- Job: guide the tail of a latch slide and a locking tappet behind a beam's face, and carry a sprung pawl.
- Datum: x = 0 is the side where the pawl swings, x into the block; y = 0 is the back of the face, y rearward; z is up from the beam's lower edge.
- Face: 3 mm thick, 9 mm holes at x 8, z 30 and 97.
- Slide tail: y 0.3 to 5.3, z 41 to 86, moving along x.
- Tappet: 12 mm, 25 long, at x 21.5, y 7.5; rises from z 15 and must stop after 7 mm.
- Pawl: 5 mm thick, turning on an 8 x 10 mm shoulder screw with M6 thread, at y 18, z 70.
- Pawl spring: 9.5 mm outside, at x 21.5, z 92, pushing the pawl's pad at y 50; 42 mm long when fitted.
- Cams pass below, up to z 21.
- An 80 N pull on the locked slide. Indoors; 1,000 a year.

Guides and bores along three directions suit one solid block. I saw 87 mm of 30 mm square S235 bar and mill it, which leaves 1 mm above the cams.

The slide's channel is open at the front, where the beam's face closes it. It is 5.6 mm deep and 45.6 mm high, 0.3 mm larger than the tail on each free side. The tappet's 12.2 mm bore runs up from below and ends at z 47. Behind the slide that end forms the tappet's upper stop.

For the pawl, a socket 4.6 mm deep swallows part of the screw's 10 mm shoulder. The remaining 5.4 mm gives the 5 mm pawl 0.2 mm of play on each side.

The spring sits in a 10.5 mm pocket, 22 mm deep from the rear, so over half its fitted length is guided. Two M8 threads, 15 mm deep, take the screws through the face.

The part in CadQuery (millimetres):

```python
"""Left guide block.

Placed as in the beam, not from the brief's datum: the pawl's side is at x = -242
and the block runs from there towards -x; the back of the face is at y = 3; z is the same.
"""

import cadquery as cq

SHEET = 3
PLATE = 5
CUT_PLAY = 0.3
CLOSE_PLAY = 0.2
PIN_SOCKET = 8.1
SLIDE_Y = SHEET + CUT_PLAY
TAIL_ZS = (41, 86)
GUIDE_X, GUIDE_SCREW_ZS = 250, (30, 97)
GUIDE_XS, GUIDE_YS, GUIDE_ZS = (242, 272), (SHEET, 33), (22, 109)
TAP_DEPTH, TAP_DRILL_DEPTH = 15, 20  # blind threads
TAP_DRILL = {4: 3.3, 5: 4.2, 6: 5, 8: 6.8, 10: 8.5}
TAPPET_X = 263.5
TAPPET_Y = 10.5
TAPPET_D = 12
NOTCH_Z = 47
PIVOT_Y = 21
PIVOT_Z = 70
POCKET_Z = 92
POCKET_D = 10.5
POCKET_Y = 11
SHOULDER_L = 10
PIVOT_SINK = SHOULDER_L - PLATE - 2 * CLOSE_PLAY


def patch(us, vs):
    """A rectangle between two pairs of coordinates."""
    return (
        cq.Workplane("YZ", origin=(GUIDE_XS[0], 0, 0))
        .center(sum(us) / 2, sum(vs) / 2)
        .rect(us[1] - us[0], vs[1] - vs[0])
    )


def blind_thread(d, mouths, depths=(TAP_DEPTH, TAP_DRILL_DEPTH)):
    thread = mouths.circle(d / 2).extrude(-depths[0])
    drill = mouths.circle(TAP_DRILL[d] / 2).extrude(-depths[1])
    return thread.union(drill)


def guide_block():
    """Bridges a slide's tail and guides the tappet under it."""
    width = GUIDE_XS[1] - GUIDE_XS[0]
    tail = patch(
        (0, SLIDE_Y + PLATE + CUT_PLAY), (TAIL_ZS[0] - CUT_PLAY, TAIL_ZS[1] + CUT_PLAY)
    ).extrude(width)
    screws = cq.Workplane("XZ", origin=(0, SHEET, 0)).pushPoints([(GUIDE_X, z) for z in GUIDE_SCREW_ZS])
    tappet = (
        cq.Workplane("XY", origin=(TAPPET_X, TAPPET_Y, 0))
        .circle((TAPPET_D + CLOSE_PLAY) / 2)
        .extrude(NOTCH_Z)
    )
    return (
        patch(GUIDE_YS, GUIDE_ZS)
        .extrude(width)
        .cut(tail)
        .cut(blind_thread(8, screws))
        .cut(tappet)
    )


PIVOT_SEAT = cq.Workplane("YZ", origin=(-GUIDE_XS[0] - PIVOT_SINK, PIVOT_Y, PIVOT_Z))

body = guide_block().mirror("YZ")
socket = PIVOT_SEAT.circle(PIN_SOCKET / 2).extrude(PIVOT_SINK)
pocket = (
    cq.Workplane("XZ", origin=(-TAPPET_X, POCKET_Y, POCKET_Z))
    .circle(POCKET_D / 2)
    .extrude(POCKET_Y - GUIDE_YS[1])
)

result = body.cut(socket).cut(blind_thread(6, PIVOT_SEAT)).cut(pocket)
```
